The cap covers the rear of a positioning drive (IP65), holds its three cables and a circuit board, and comes off with them when the drive is exchanged; 2,000 are needed a year. From the rim, which seats on a flat plate, and the drive's axis: the board, 1.6 mm thick and 42 mm wide, faces the drive at 9 mm, plugs onto its pins by a socket, takes M2.5 screws at (0, ±17.5) mm and has parts up to 4.8 mm high behind it. An M20 x 1.5 gland at 14 mm height and two M12 x 1.5 glands at 10 mm, 22 mm to either side, enter a flat face at x = 34 mm. Two lugs on the plate, 8 mm wide and 11 mm high at x = 7, with outer faces at y = ±26.2 mm, have M3 cross threads 5.6 mm above the rim and must guide the cap on; a foam seal, 2 mm thick and 3 mm wide, lies inside the rim.

Bosses, guide channels and a closed shell in one piece call for casting, and 2,000 a year can carry one die. Zinc fills 2.2 mm walls cleanly. The draft is 0.7 degrees outside and 1.3 degrees on the core.

The cable side is square, because three glands need a flat face. It is cast 0.6 mm proud, milled flat and tapped through a 4 mm wall, which gives the 1.5 mm pitch about 2.7 turns. The roof slants by 10 degrees from 22 mm at the axis: high over the M20 gland, low where only the board lies beneath, which saves metal. Behind the board it leaves 9.2 mm at the axis and 5.3 mm at the far edge, x = -22 mm, so parts 4.8 mm high clear it wherever they stand. A slant of 13.5 degrees from 20 mm would save more, but leaves only 1.9 mm at that edge, 2.9 mm too little.

Two tapped bosses and three small rests carry the board. Channels 8.9 mm wide take the lugs with 0.45 mm each side at the mouth, and two countersunk radial screws pull the cap to them. Their holes open inside the foam seal, so they need O-rings under their heads.

A 0.8 mm lip lands on the plate. Behind it a 1.3 mm deep rebate squeezes the foam by 35 %, however hard the screws are tightened. On the 2.2 mm walls it backs only 1.3 mm of the foam's 3 mm width. A dust test and a water-jet test on a milled sample must show that this narrow line holds IP65 before the die is made; if it leaks, the side walls must grow inward to 3.9 mm. The model still has the 2.2 mm walls and lacks the O-rings.

CAD program (FreeCAD, mm):

```python
"""Cap."""

import math

import FreeCAD as App
import Part
from FreeCAD import Vector

M2_5, M3 = (2.5, 0.45, 2.05), (3, 0.5, 2.5)  # diameter, pitch, drill
M12, M20 = (12, 1.5, 10.5), (20, 1.5, 18.5)
CLEARANCE = {M3: 3.4}
M3_SINK_D = 6.9
RIB_TOP = 34
BOARD_T = 1.6
BUS_BOARD_Z = 9
BUS_SCREWS, BUS_BOSS_D, BUS_TAP, BUS_DRILL = [(0, 17.5), (0, -17.5)], 5.6, 5.5, 6.5
BUS_RESTS, BUS_REST_D = [(-20.3, 0), (12.5, 19), (12.5, -19)], 3
REAR_CORNER = 3
GASKET_ROOM = 1.3
CAP_LIP = 0.8
CAP_D, CAP_MID, CAP_SLANT, CAP_ROUND = 61.5, 22, 10, 0.8  # the roof clears parts 4.8 high at the board's far edge
CAP_WALL, CAP_DRAFT, CORE_DRAFT = 2.2, 0.7, 1.3
GLAND_FACE, GLAND_WALL, GLAND_STOCK, GLAND_BOX_H, GLAND_BOSS_D = RIB_TOP, 4, 0.6, 24, 25.5
POWER_GLAND = (M20, 0, 14)  # thread, y, z
BUS_GLANDS = [(M12, side * 22, 10) for side in (1, -1)]  # a slotted socket spanner passes between the glands
LUG_X = 7
CAP_SCREW_Z = 5.6
CAP_PAD_FACE, GUIDE_W, GUIDE_DEPTH, GUIDE_RIB = 26.5, 8.9, 2.5, 1.6  # channels that lead the cap over the lugs before its socket meets the pins


def half_section(points):
    """The face between a contour and the axis, to revolve about z."""
    outline = [(0, points[0][1]), *points, (0, points[-1][1]), (0, points[0][1])]
    return Part.Face(Part.makePolygon([Vector(x, 0, z) for x, z in outline]))


def blind_hole(drill_d, depth, thread_d, thread_depth):
    """A drilled hole with its point, down from z = 0; a thread is drawn at its major diameter."""
    thread = [(thread_d / 2, 0), (thread_d / 2, -thread_depth), (drill_d / 2, -thread_depth)]
    section = half_section([*thread, (drill_d / 2, -depth), (1e-3, -depth - drill_d / 2 * math.tan(math.radians(20)))])
    return section.revolve(Vector(0, 0, 0), Vector(0, 0, 1), 360)


def tapped_hole(tap, thread_depth, depth):
    d, pitch, drill = tap
    return blind_hole(drill, depth, d, thread_depth)


ROOF = App.Placement(Vector(0, 0, CAP_MID), App.Rotation(Vector(0, 1, 0), -CAP_SLANT))
CAP_TALL = 30


def above_roof(inset):
    """The space above the slanted roof, lowered by inset."""
    space = Part.makeBox(4 * CAP_D, 4 * CAP_D, CAP_D, Vector(-2 * CAP_D, -2 * CAP_D, -inset))
    return space.transformed(ROOF.toMatrix())


def contour(corners, z):
    """A closed wire: arcs (x, y, radius, start, end) and points (x, y), joined by lines."""
    runs = []
    for x, y, *arc in corners:
        if arc:
            radius, start, end = arc
            angles = [math.radians(a) for a in (start, (start + end) / 2, end)]
            runs.append([Vector(x + radius * math.cos(a), y + radius * math.sin(a), z) for a in angles])
        else:
            runs.append([Vector(x, y, z)])
    edges = []
    for run, following in zip(runs, runs[1:] + runs[:1]):
        if len(run) == 3:
            edges.append(Part.Arc(*run).toShape())
        edges.append(Part.makeLine(run[-1], following[0]))
    return Part.Wire(edges)


def cap_outline(inset, front, height, draft):
    """The cap's outline, drawn up from z = 0 with draft."""
    radius = CAP_D / 2 - inset
    wires = []
    for z in (0, height):
        shrink = z * math.tan(math.radians(draft))
        corner = REAR_CORNER - shrink
        wires.append(contour([
            (0, 0, radius - shrink, 90, 270),
            (front - REAR_CORNER, REAR_CORNER - radius, corner, 270, 360),
            (front - REAR_CORNER, radius - REAR_CORNER, corner, 0, 90),
        ], z))
    return Part.makeLoft(wires, True, True)


def lug_guide():
    """The channel for the lug at +y with its two ribs, which thicken upwards around their corners."""
    inner, outer = GUIDE_W / 2, GUIDE_W / 2 + GUIDE_RIB
    tip, back = CAP_PAD_FACE - GUIDE_DEPTH, CAP_PAD_FACE + 3 * GUIDE_DEPTH
    wires = []
    for z in (GASKET_ROOM / 2, CAP_TALL):  # the gasket's room takes the ribs' lower ends
        grow = z * math.tan(math.radians(CORE_DRAFT))
        wires.append(contour([
            (LUG_X - outer - grow, back),
            (LUG_X - outer, tip, grow, 180, 270),
            (LUG_X - inner, tip, grow, 270, 360),
            (LUG_X - inner + grow, CAP_PAD_FACE - grow),
            (LUG_X + inner - grow, CAP_PAD_FACE - grow),
            (LUG_X + inner, tip, grow, 180, 270),
            (LUG_X + outer, tip, grow, 270, 360),
            (LUG_X + outer + grow, back),
        ], z))
    return Part.makeLoft(wires, True, True)


def cap_shoulders(inset, draft, boss):
    """What is taken off the square corners, so that the slanted end stays round."""
    shoulders = Part.makeBox(CAP_D, 2 * CAP_D, CAP_TALL, Vector(6, -CAP_D, GLAND_BOX_H - inset))
    radius = CAP_D / 2 - inset
    shoulders = shoulders.cut(Part.makeCone(radius, radius - CAP_TALL * math.tan(math.radians(draft)), CAP_TALL))
    if boss:
        thread, y, z = POWER_GLAND
        shoulders = shoulders.cut(Part.makeCylinder(GLAND_BOSS_D / 2, CAP_D, Vector(0, y, z), Vector(1, 0, 0)))
    return shoulders


def cap_outside():
    outside = cap_outline(0, GLAND_FACE + GLAND_STOCK, CAP_TALL, CAP_DRAFT)
    outside = outside.cut(above_roof(0)).Solids[0]
    roof = max(outside.Faces, key=lambda f: f.CenterOfMass.z)
    outside = outside.makeFillet(CAP_ROUND, roof.Edges)
    return outside.cut(cap_shoulders(0, CAP_DRAFT, True))


def cap_room():
    room = cap_outline(CAP_WALL, GLAND_FACE - GLAND_WALL, CAP_TALL, CORE_DRAFT)
    guide = lug_guide()
    room = room.cut(guide).cut(guide.mirror(Vector(0, 0, 0), Vector(0, 1, 0)))
    room = room.cut(above_roof(CAP_WALL))
    room = room.cut(cap_shoulders(CAP_WALL, CORE_DRAFT, False))
    room = room.fuse(cap_outline(CAP_LIP, GLAND_FACE - CAP_LIP, GASKET_ROOM, CORE_DRAFT)).removeSplitter()
    for d, places in ((BUS_BOSS_D, BUS_SCREWS), (BUS_REST_D, BUS_RESTS)):
        for x, y in places:
            top_radius = d / 2 + CAP_MID * math.tan(math.radians(CORE_DRAFT))
            room = room.cut(Part.makeCone(d / 2, top_radius, CAP_MID, Vector(x, y, BUS_BOARD_Z + BOARD_T)))
    return room


CAP_SIDE = CAP_D / 2 - CAP_SCREW_Z * math.tan(math.radians(CAP_DRAFT))
GLAND_DEPTH = GLAND_WALL + 5

cap = cap_outside().cut(cap_room())
cap = cap.cut(Part.makeBox(CAP_D, 2 * CAP_D, 2 * CAP_TALL, Vector(GLAND_FACE, -CAP_D, -CAP_TALL)))

for thread, y, z in (POWER_GLAND, *BUS_GLANDS):
    cap = cap.cut(Part.makeCylinder(thread[0] / 2, GLAND_DEPTH, Vector(GLAND_FACE, y, z), Vector(-1, 0, 0)))

for side in (1, -1):
    seat = Vector(LUG_X, side * CAP_SIDE, CAP_SCREW_Z)
    inward, outward = Vector(0, -side, 0), Vector(0, side, 0)
    hole_r, sink_r = CLEARANCE[M3] / 2, M3_SINK_D / 2
    cap = cap.cut(Part.makeCylinder(hole_r, 2 * CAP_WALL, seat, inward))
    cap = cap.cut(Part.makeCone(sink_r, hole_r, sink_r - hole_r, seat, inward))
    cap = cap.cut(Part.makeCylinder(sink_r, 1, seat, outward))

for x, y in BUS_SCREWS:
    hole = tapped_hole(M2_5, BUS_TAP, BUS_DRILL)
    place = App.Placement(Vector(x, y, BUS_BOARD_Z + BOARD_T), App.Rotation(Vector(1, 0, 0), 180))
    cap = cap.cut(hole.transformed(place.toMatrix()))

result = cap.removeSplitter()
Part.show(result)
```
